Two toothed belts run along the right side of a robot's forearm and need a guard against fingers and dust. Measure from the point where the forearm's roll axis crosses the elbow axis: x forward, y left, z up.

The casting ends in one flat face at y -103, looking right. Its outline runs from x 160 to 456, about 108 to 114 mm high, and is rounded in front about the wrist's bend axis at x 400. Five M4 threads lie on it: x 218 with z ±48, x 315 with z ±46, and x 447 with z 0.

The furthest moving thing is a pulley hub on the bend axis, which reaches y -129. The pulley at x 199 reaches y -123. Nothing limits the cover outward, but it should stay slim. Fitters take it off for every belt change, 1,500 arms a year.

A flat joint face makes this a plain tray: ABS, injection moulded, with a 2.5 mm wall.

Depth is set by the pulley hub. The outside lies at y -139 and the inside at -136.5, which leaves 7.5 mm to the turning hub, since people lean on a guard. A push of 100 N bends a flat ABS panel of this wall, 107 mm wide, by 2.4 mm if its edges are held fast and by 5.7 mm if they can tilt. Between the screws the edge can also sink by the 0.6 mm of the seam. That makes 6.3 mm at most, and leaves 1.2 mm for the tolerances of casting and moulding. A cover 5 mm slimmer would stand only 2.5 mm from the hub and could rub on it. The extra depth is stretched outward from the joint face, where the cover keeps the casting's outline.

Toward the elbow the tray ramps down to the joint face over about 45 mm, so it has no step there to catch on things. In front it follows the rounded end of the forearm.

Four screws hold the long sides and the fifth holds the tip. Each head sits in a 9 mm recess that runs out to the nearest edge, so a driver finds it easily. The floor under the head is 3 mm. Small feet at the screws set a 0.6 mm gap along the seam, which keeps fingers out but lets fine dust through.

CAD program (build123d, mm):

```python
"""Belt cover."""

import math
from collections import namedtuple
from functools import cache
from build123d import *

J2_FORWARD = 100
J2_HEIGHT = 412
FOREARM = 400
COVER_WALL = 2.5
SEAM = 0.6
WELL_D = 9
WELL_FLOOR = 3
WELL_DRAFT = 1.5
CLEAR = {3: 3.4, 4: 4.5, 5: 5.5, 8: 9}
J1_FACE = 265
DOME_R = 76
DOME_LEAN = 39
SHOULDER_ROWS = [((75, J1_FACE), (-75, J1_FACE), 75, 75, 2), ((77, 277), (-75, 288), 75, 75, 2.03), ((82, 289), (-73, 312), 75, 74, 2.15),
                 ((90, 300), (-65, 337), 75, 73, 2.3), ((99, 309), (-53, 362), 75, 72, 2.45), ((109, 319), (-38, 386), 74, 71, 2.55),
                 ((119, 328), (-20, 409), 73, 70, 2.6), ((129, 337), (2, 430), 72, 70, 2.6), ((138, 345), (26, 450), 71, 70, 2.6)]
DOME_WIDTH, DOME_FULLNESS = 70, 2.6
SEAM_SLOPE = 28
SHOULDER_SEAM = Plane(Pos(48, 0, 414) * Rot(0, -SEAM_SLOPE, 0))
SHOULDER_WELLS = [(-8, 62, 90), (103, 25, 35), (-58, -50, -115)]  # place on the seam, and the way the scoop opens
HUB_NOTCH = (22, -22, 390)  # of the shoulder's cover, not of this one
HUB_NOTCH_R, HUB_BLEND_R = 12, 25  # likewise of the shoulder's cover
J4_FACE = 106
FOREARM_ROWS = [(J4_FACE, -58, 58, 58, 2, 2, 0), (120, -59, 58, 58, 2.05, 2.05, 0), (136, -67, 57, 58.5, 2.3, 2.3, 0), (160, -104, 56, 59, 3.4, 2.8, 0),
                (180, -129, 55, 59.5, 5, 3.2, 0), (205, -134, 55, 59.5, 6, 3.5, 0), (254, -134, 55, 59.5, 6, 3.6, 0), (266, -134, 53, 59, 6, 3.6, -3),
                (274, -134, 41, 58.5, 6, 3.7, -15), (290, -134, -10, 56.5, 6, 4, -58), (305, -134, -52, 55, 5.5, 4.4, -84), (321, -134, -67, 54, 5, 4.2, -91),
                (348, -134, -70, 54.5, 5, 4, -92), (FOREARM, -134, -70, 56, 5, 4, -92)]
MOTOR_SEAT, BELT_SEAT = 27, -103
BELT_COVER_FACE = -139  # 5 beyond the forearm's own skin: a push of 100 N doesn't bend the cover onto the turning hub
CHEEK_BLEND_R = 15  # of the motor cover on the forearm's left side, not of this one
MOTOR_SEAM = [(50, 70), (108.5, 70), (110.5, MOTOR_SEAT), (269, MOTOR_SEAT), (271, -6, CHEEK_BLEND_R), (520, -6)]
DRIVER_BAY, DRIVER_BAY_R = (62, 90), 28  # likewise of the motor cover
MOTOR_WELLS = [(x, side * z, side * 90) for x, z in ((117, 40), (187, 49), (263, 49)) for side in (1, -1)]
BELT_WELLS = [(x, side * z, side * 90) for x, z in ((218, 48), (315, 46)) for side in (1, -1)] + [(447, 0, 0)]


def polar(r, angle, centre=(0, 0)):
    return centre[0] + r * math.cos(math.radians(angle)), centre[1] + r * math.sin(math.radians(angle))


def bolt_circle(d, count, start=None):
    return [polar(d / 2, (180 / count if start is None else start) + 360 * k / count) for k in range(count)]


def facing_right(y, x=0, z=0):
    return Plane((x, y, z), x_dir=(1, 0, 0), z_dir=(0, -1, 0))


def facing_left(y, x=0, z=0):
    return Plane((x, y, z), x_dir=(1, 0, 0), z_dir=(0, 1, 0))


CUT = Mode.SUBTRACT
Holes = namedtuple("Holes", "plane spots d depth kind")  # kind: "drill", "ream" or "tap" go through, "blind" is tapped, "dowel" is blind and reamed


def disc(plane, d, z0, z1, spots=((0, 0),), mode=Mode.ADD, taper=0):
    with BuildSketch(plane.offset(z0)) as outline:
        with Locations(*spots):
            Circle(d / 2)
    extrude(outline.sketch, z1 - z0, taper=taper, mode=mode)


def slab(plane, size, radius, z0, z1, spots=((0, 0),), mode=Mode.ADD, taper=0):
    with BuildSketch(plane.offset(z0)) as outline:
        with Locations(*spots):
            RectangleRounded(*size, radius) if radius else Rectangle(*size)
    extrude(outline.sketch, z1 - z0, taper=taper, mode=mode)


def tongues(plane, d, length, z0, z1, spots, mode=Mode.ADD, taper=0):
    """Round-ended bars, each from (x, y) toward its angle."""
    with BuildSketch(plane.offset(z0)) as outline:
        for x, y, angle in spots:
            with Locations(polar(length / 2, angle, (x, y))):
                SlotCenterToCenter(length, d, rotation=angle)
    extrude(outline.sketch, z1 - z0, taper=taper, mode=mode)


def figure(plane, points):
    """A closed outline; a third number rounds that corner."""
    with BuildSketch(plane) as outline:
        Polygon(*[p[:2] for p in points], align=None)
        for x, y, radius in (p for p in points if len(p) > 2):
            fillet(outline.vertices().sort_by_distance((x, y, 0))[0], radius)
    return outline.sketch


def prism(plane, points, z0, z1, mode=Mode.ADD):
    extrude(figure(plane.offset(z0), points), z1 - z0, dir=plane.z_dir, mode=mode)


def oval(a, b, right, left, n_right, n_left, mid=0):
    """Points round a section through the side-view points a and b, from y = right to left. n: 2 an ellipse, 6 nearly square."""
    points = []
    for c, s in bolt_circle(2, 28):
        n, reach = (n_left, left - mid) if s > 0 else (n_right, mid - right)
        r = (abs(c) ** n + abs(s) ** n) ** (-1 / n)
        points.append(((a[0] + b[0] + (a[0] - b[0]) * c * r) / 2, mid + reach * s * r, (a[1] + b[1] + (a[1] - b[1]) * c * r) / 2))
    return points[17:] + points[:17]


def eased(rows, count):
    """Rows at even steps, on curves that pass through the given ones without overshoot."""
    steps = [math.dist(a[:4], b[:4]) for a, b in zip(rows, rows[1:])]
    rates = [[(v - u) / h for u, v in zip(a, b)] for a, b, h in zip(rows, rows[1:], steps)]
    slopes = [rates[0], *([2 * p * q / (p + q) if p * q > 0 else 0 for p, q in zip(a, b)] for a, b in zip(rates, rates[1:])), rates[-1]]
    out = []
    for i in range(count):
        s, k = i * sum(steps) / (count - 1), 0
        while k < len(steps) - 1 and s > steps[k]:
            s, k = s - steps[k], k + 1
        t, h = s / steps[k], steps[k]
        out.append([(1 + 2 * t) * (1 - t) ** 2 * a + t * (1 - t) ** 2 * h * p + t * t * (3 - 2 * t) * b + t * t * (t - 1) * h * q
                    for a, b, p, q in zip(rows[k], rows[k + 1], slopes[k], slopes[k + 1])])
    return out


def skin(rings):
    """One smooth solid through closed rings of points. The four quarters of a ring meet at a hair's angle, which keeps the loft from twisting."""
    def outline(ring):
        n, p = len(ring), [Vector(q) for q in ring] * 2
        way = lambda k: ((p[k + 1] - p[k - 1]) * 8 - (p[k + 2] - p[k - 2])) / 12
        cuts = [n * k // 4 for k in range(5)]
        return Wire([Edge.make_spline(p[a:b + 1], [way(a), way(b) + (p[b] - p[a]) / 10000], parameters=list(range(b - a + 1)), scale=False) for a, b in zip(cuts, cuts[1:])])
    return Solid.make_loft([outline(ring) for ring in rings])


def thinned(rows, wall):
    """The rows of a link along x, a wall further in."""
    def lean(k, i):
        a, b = rows[max(k - 1, 0)], rows[min(k + 1, len(rows) - 1)]
        return wall * math.hypot(1, (b[i] - a[i]) / (b[0] - a[0]))
    return [(r[0], r[1] + lean(k, 1), r[2] - lean(k, 2), r[3] - wall, *r[4:]) for k, r in enumerate(rows)]


def link_skin(rows):
    return skin([oval((x, h), (x, -h), right, left, *rest) for x, right, left, h, *rest in rows])


@cache
def shoulder_skin(wall=0):
    rings = []
    equator = (*(v for turn in (-90, 90) for v in polar(DOME_R, DOME_LEAN + turn, (J2_FORWARD, J2_HEIGHT))), DOME_WIDTH, DOME_WIDTH, DOME_FULLNESS)
    rows = [(*a, *b, *rest) for a, b, *rest in SHOULDER_ROWS] + [equator]
    rows = rows[:1] + [[u + (v - u) * t for u, v in zip(p, q)] for p, q in zip(rows, rows[1:]) for t in (0.25, 0.75)]
    for xa, za, xb, zb, left, right, n in rows:
        way = math.degrees(math.atan2(zb - za, xb - xa))
        rings.append(oval(polar(wall, way, (xa, za)), polar(-wall, way, (xb, zb)), wall - right, left - wall, n, n))
    for angle in (5, 15, 25, 35, 45, 55, 64, 72, 79, 85, 88.5):
        across, along = polar(1, angle)
        centre, r = polar((DOME_R - wall) * along, DOME_LEAN, (J2_FORWARD, J2_HEIGHT)), (DOME_R - wall) * across
        width, n = (DOME_WIDTH - wall) * (1 - along ** DOME_FULLNESS) ** (1 / DOME_FULLNESS), 2.2 + (DOME_FULLNESS - 2.2) * across ** 2
        rings.append(oval(polar(r, DOME_LEAN - 90, centre), polar(r, DOME_LEAN + 90, centre), -width, width, n, n))
    return skin(rings)


@cache
def forearm_skin(wall=0, stretch=1):
    """A stretch acts sideways from the belt cover's joint face, and leaves the outline there as it is."""
    out = lambda y: BELT_SEAT + (y - BELT_SEAT) * stretch
    rows = thinned([(x, out(right), out(left), h, n_right, n_left, out(mid)) for x, right, left, h, n_right, n_left, mid in eased(FOREARM_ROWS, 34)], wall)
    x, right, left, h, n_right, n_left, mid = rows[-1]
    for angle in (13, 26, 39, 52, 64, 75, 84):
        c, s = polar(1, angle)
        f = (1 - s ** 8) ** (1 / 5)
        rows.append((x + h * s, mid + (right - mid) * f, mid + (left - mid) * f, h * c, 3 + (n_right - 3) * c, 3 + (n_left - 3) * c, mid))
    return link_skin(rows)


def belt_cover_skin(wall=0):
    return forearm_skin(wall, (BELT_COVER_FACE - BELT_SEAT) / (FOREARM_ROWS[-1][1] - BELT_SEAT))


Cover = namedtuple("Cover", "skin seat wells seam scoop", defaults=(None, 0))
SHOULDER_COVER = Cover(shoulder_skin, SHOULDER_SEAM, SHOULDER_WELLS)
MOTOR_COVER = Cover(forearm_skin, facing_left(MOTOR_SEAT), MOTOR_WELLS, MOTOR_SEAM)
BELT_COVER = Cover(belt_cover_skin, facing_right(BELT_SEAT), BELT_WELLS)


def beyond_seam(cover, gap, mode):
    """All that lies on the cover's side of its seam."""
    if cover is SHOULDER_COVER:
        with BuildPart() as side:
            slab(cover.seat, (400, 400), 0, gap, 90)
            slab(Plane.XY.offset(HUB_NOTCH[2]), (300 + 2 * gap, 300 + 2 * gap), HUB_NOTCH_R + gap, 0, 105, [(HUB_NOTCH[0] + 150, HUB_NOTCH[1] - 150)], CUT, 3)
            rim = side.faces().filter_by(cover.seat).sort_by(Axis(cover.seat.location))[0]
            fillet(rim.edges().sort_by_distance(HUB_NOTCH)[:3], HUB_BLEND_R - gap)
        return add(side.part, mode=mode)
    if not cover.seam:
        return slab(cover.seat, (1200, 1200), 0, gap, 200, mode=mode)
    ways = [math.degrees(math.atan2(b[1] - a[1], b[0] - a[0])) for a, b in zip(cover.seam, cover.seam[1:])]
    line = [(*polar(gap / math.cos(math.radians(b - a) / 2), (a + b) / 2 + 90, p), *(r - gap for r in p[2:])) for p, a, b in zip(cover.seam, ways[:1] + ways, ways + ways[-1:])]
    with BuildPart() as side:
        prism(Plane.XY, line + [(line[-1][0], 200), (line[0][0], 200)], -200, 200)
        if cover is MOTOR_COVER:
            slab(Plane.YZ, [v - 2 * gap for v in DRIVER_BAY], DRIVER_BAY_R - gap, line[-2][0], line[-1][0])
    add(side.part, mode=mode)


def cover_screws(cover):
    return Holes(cover.seat, [w[:2] for w in cover.wells], 4, 9, "blind")


def screw_wells(cover, wall):
    """The scoops in which the screw heads lie; with a wall, their backs."""
    d, floor = WELL_D + 1.6 * wall, 0 if wall else WELL_FLOOR
    if not cover.scoop:
        return tongues(cover.seat, d, 25, floor, 60, cover.wells, CUT, -WELL_DRAFT)
    for x, y, _ in cover.wells:
        side, r = math.copysign(1, y), d / 2
        with BuildSketch(cover.seat.offset(floor)) as outline:
            Polygon(*[(x + 9, y - side * 7), (x - 3, y + side * 16), (x - cover.scoop, y - side * 3)][::int(side)], align=None)
            offset(amount=r - 3)
        extrude(outline.sketch, 30, taper=-2 * WELL_DRAFT, mode=CUT)


def cover_side(cover):
    """A cover stands on a foot at each screw, which leaves an even gap along its seam."""
    with BuildPart() as part:
        beyond_seam(cover, SEAM, Mode.ADD)
        tongues(cover.seat, WELL_D - 1, 150, 0, 2, cover.wells)
    return part.part


def cover_outside(cover):
    with BuildPart() as part:
        add(cover.skin())
        add(cover_side(cover), mode=Mode.INTERSECT)
        screw_wells(cover, 0)
    return part.part


def cover_room(cover):
    with BuildPart() as part:
        add(cover.skin(COVER_WALL))
        beyond_seam(cover, -2, Mode.INTERSECT)
        screw_wells(cover, COVER_WALL)
    return part.part


def cover_shell(cover):
    add(cover_outside(cover))
    add(cover_room(cover), mode=CUT)
    disc(cover.seat, CLEAR[4], 0, WELL_FLOOR, cover_screws(cover).spots, CUT)


with BuildPart() as part:
    cover_shell(BELT_COVER)

result = part.part
```
